Behind the bucket of a small loader, two of these lugs connect it to arm and tilt link; that makes 40 a year. Measure from the arm pin's axis, forward and up with the bucket level. The link's pin lies at (-13, 60). The bucket's outer skin, of weldable steel, runs from the lip (268, -23) to the heel (54, -36), the knee (36, 13) and the top (101, 151), with 11 mm outside radii at heel and knee. Both pins are 20 mm. Sideways there are 12 mm between the link's bush flange and the arm's tip. The link can load each lug with about 10 kN. A keeper for the link's pin needs two M6 threads, 21 mm from that pin toward the bucket, 10 degrees below level, and 9 mm to each side of that line. The bucket's floor drags over concrete and stones.

Each lug turns the link's push into bucket torque, so both pin holes belong in one plate. It is laser-cut from 8 mm S355, which fits the 12 mm gap and leaves room for shims. On the link's pin 10 kN gives 10,000 / (20 x 8) = 63 MPa. The 10 mm of metal round that hole sees about the same.

The bucket's skin is thin, so the load must be spread. The lug follows it for 110 mm up the back from the knee, then round the heel, with the skin's own 11 mm radii, and along the floor to 45 mm from the lip.

Under the floor it carries on as a skid, about 4 mm deep at the toe and deeper toward the heel. It takes the scraping in place of the skin, and can be built up again with weld.

Its edges are tumbled. The pin holes are reamed after welding, so that both lugs line up, and the keeper's threads are tapped then.

The model, in CadQuery:

```python
"""Inner bucket lug. x points backward and y up; the arm pin's axis lies at (-652, 135)."""

import math
import cadquery as cq

BUCKET_PIVOT = (-652, 135)
ROCKER_FOOT = (-557, 166)
BUCKET_CRANK = (-639, 195)
ROCKER_T = 8
PIN_D = 20
KEEPER_SCREWS = [(21, -9), (21, 9)]
SHELL_T = 3
SHELL_R = 8
BUCKET_TOP, BUCKET_KNEE, BUCKET_HEEL, BUCKET_LIP = (-753, 286), (-688, 148), (-706, 99), (-920, 112)
SKID_H, SKID_TOE, SKID_FROM = 21, 4, 45  # the lugs run on under the floor as skids
LINK_PIN = {ROCKER_FOOT: 100, BUCKET_CRANK: 190}


class Wrap:
    def __init__(self, centre, radius):
        self.centre = centre
        self.radius = radius


def toward(a, b, distance):
    """The point at a distance from a, on the way to b."""
    return tuple(p + (q - p) * distance / math.dist(a, b) for p, q in zip(a, b))


def polar(radius, degrees):
    return radius * math.cos(math.radians(degrees)), radius * math.sin(math.radians(degrees))


def outline(*corners):
    """A closed wire through anticlockwise corners: (u, v) is sharp, (u, v, r) rounded, and Wrap(centre, r) goes round a boss."""
    nodes = [(cq.Vector(*c.centre), c.radius, 0) if isinstance(c, Wrap) else (cq.Vector(c[0], c[1]), 0, c[2] if len(c) > 2 else 0) for c in corners]
    ways = [math.atan2((b - a).y, (b - a).x) - math.asin((rb - ra) / (b - a).Length) for (a, ra, _), (b, rb, _) in zip(nodes, nodes[1:] + nodes[:1])]
    right = lambda way: cq.Vector(math.sin(way), -math.cos(way))
    arcs = []
    for (centre, radius, rounding), come, go in zip(nodes, ways[-1:] + ways[:-1], ways):
        turn = (go - come) % math.tau if radius else (go - come + math.pi) % math.tau - math.pi
        if rounding:
            radius = math.copysign(rounding, turn)
            centre = centre - right(come + turn / 2) * (radius / math.cos(turn / 2))
        arcs.append([centre + right(come + turn * f) * radius for f in (0, 0.5, 1)])
    last = arcs[0][0]
    path = cq.Workplane("XY").moveTo(last.x, last.y)
    for start, middle, end in arcs:
        if (start - last).Length > 1e-6:
            path = path.lineTo(start.x, start.y)
        if (start - middle).Length > 1e-6:
            path = path.threePointArc((middle.x, middle.y), (end.x, end.y))
        last = end
    return path.close()


def turned(points, degrees, at=(0, 0)):
    """The points turned about their origin, which then goes to at."""
    c, s = polar(1, degrees)
    return [(at[0] + u * c - v * s, at[1] + u * s + v * c) for u, v in points]


def keeper_holes(pivots, pivot):
    return turned(KEEPER_SCREWS, pivots[pivot], pivot)


SKIN_R = SHELL_R + SHELL_T


def lug_foot(reach):
    """Corners of a lug from the bucket's back, round the heel to the cutting edge, and back along the skid."""
    toe = toward(BUCKET_LIP, BUCKET_HEEL, SKID_FROM)
    return [toward(BUCKET_KNEE, BUCKET_TOP, reach), (*BUCKET_KNEE, SKIN_R), (*BUCKET_HEEL, SKIN_R), toe, (toe[0], toe[1] - SKID_TOE, 2), (BUCKET_HEEL[0] + 15, BUCKET_HEEL[1] - SKID_H, 40)]


lug = (
    outline(*lug_foot(110), Wrap(BUCKET_PIVOT, 21), Wrap(BUCKET_CRANK, 20))
    .extrude(ROCKER_T)
    .faces(">Z")
    .workplane(origin=(0, 0, 0))
    .pushPoints([BUCKET_PIVOT, BUCKET_CRANK])
    .hole(PIN_D)
    .pushPoints(keeper_holes(LINK_PIN, BUCKET_CRANK))
    .hole(6)
)

result = lug
```
